- The sliding lower member of an exoskeleton's thigh arm: it sets the arm's length and carries the thigh cuff's push.
- Datum: its lower end, on the centreline.
- It slides in an eight-sided hollow with flats 10.5 mm apart. Two shoes at the hollow's mouth, 32.9 mm apart, guide its edges. Their middle is 119 mm up when the arm is longest, and the mouth 111.5 mm.
- At least 40 mm must stay inside the hollow.
- A guide plug in the top and an end block in the bottom are made to suit.
- A 5.5 mm stop screw head passes through the rear wall, 153 mm up and 5 mm off centre, on the side away from the cuff stud.
- A cuff stud with an M4 thread enters one edge 15.5 mm up.
- Load: 76 N across the wide way, 12 mm below the lower end.
- Low mass; sweat and rain.
- The maker saws and drills bought profiles but cannot lay up composites. Yearly need: 1,000.

Bending is worst at the shoes: 76 N × 131 mm = 10 N m. A hollow section, 32.5 mm wide and 10 mm thick with a 1.2 mm wall, has a modulus of about 610 mm³ the wide way, so the stress is 16 MPa. Phenolic laminate carries that easily. The tube weighs about 20 g, half of what aluminium would, and sweat does not corrode it.

The outside leaves 0.25 mm a side at the hollow's flats and 0.2 mm at the shoes. Bevels reduce the edges to 7 mm, following the eight-sided hollow.

At 159 mm long it keeps 47.5 mm inside the bar at the longest setting.

It is sawn from a profile and drilled in a jig. A 5.6 mm hole passes the stop screw's head, and a 4.2 mm hole in one edge passes the cuff stud. Two 4.5 mm holes in the front wall, 6 mm up, take the M4 screws that clamp the end block.

The model, in build123d:

```python
"""Carbon tube: the part's name only, as its material is phenolic laminate.

Y points up and Z to the front wall. The brief's datum, the lower end, is at Y = -329.
"""

import math
from build123d import *

CUFF_STUD_Y = -313.5
CUFF_HOLE_D = 4.2
TUBE_WIDTH, TUBE_THICKNESS, TUBE_FLAT, TUBE_EDGE, TUBE_WALL = 32.5, 10, 24, 7, 1.2
TUBE_Y, BLOCK_Y = -170, -329
STOP_X = 5
STOP_Y = -176
STOP_HOLE_D = 5.6
CLAMP_Y = -323
CLAMP_SCREW_X = 7
CLEARANCE = {2: 2.4, 2.5: 2.9, 3: 3.4, 4: 4.5}
BASE = (Align.CENTER, Align.CENTER, Align.MIN)
HANGING = (Align.CENTER, Align.CENTER, Align.MAX)


def leftward(x, y, z):
    """A plane at that point whose normal points to -X, the side of the cuff stud."""
    return Plane((x, y, z), x_dir=(0, 1, 0), z_dir=(-1, 0, 0))


CLAMP_SCREWS = [(side * CLAMP_SCREW_X, CLAMP_Y) for side in (-1, 1)]


def across(y):
    """The plane of the tube's section at y, with its normal up the tube."""
    return Plane((0, y, 0), x_dir=(-1, 0, 0), z_dir=(0, 1, 0))


def tube_corners(grow, reach=None):
    """The tube's eight-sided outline, grown by that much a side; reach draws its edges out along their bevels."""
    slope = math.atan2(TUBE_THICKNESS - TUBE_EDGE, TUBE_WIDTH - TUBE_FLAT)
    flat = (TUBE_FLAT / 2 + grow * math.tan(slope / 2), TUBE_THICKNESS / 2 + grow)
    reach = reach or TUBE_WIDTH / 2 + grow
    edge = (reach, flat[1] - (reach - flat[0]) * math.tan(slope))
    upper = [edge, flat, (-flat[0], flat[1]), (-edge[0], edge[1])]
    return upper + [(-x, -y) for x, y in upper]


with BuildPart() as tube:
    with BuildSketch(across(BLOCK_Y)):
        Polygon(*tube_corners(0), align=None)
        Polygon(*tube_corners(-TUBE_WALL), align=None, mode=Mode.SUBTRACT)
    extrude(amount=TUBE_Y - BLOCK_Y)
    with Locations(*CLAMP_SCREWS):
        Cylinder(CLEARANCE[4] / 2, TUBE_THICKNESS, align=BASE, mode=Mode.SUBTRACT)
    with Locations((STOP_X, STOP_Y)):
        Cylinder(STOP_HOLE_D / 2, TUBE_THICKNESS, align=HANGING, mode=Mode.SUBTRACT)
    with Locations(leftward(0, CUFF_STUD_Y, 0)):
        Cylinder(CUFF_HOLE_D / 2, TUBE_WIDTH, align=BASE, mode=Mode.SUBTRACT)

result = tube.part
```
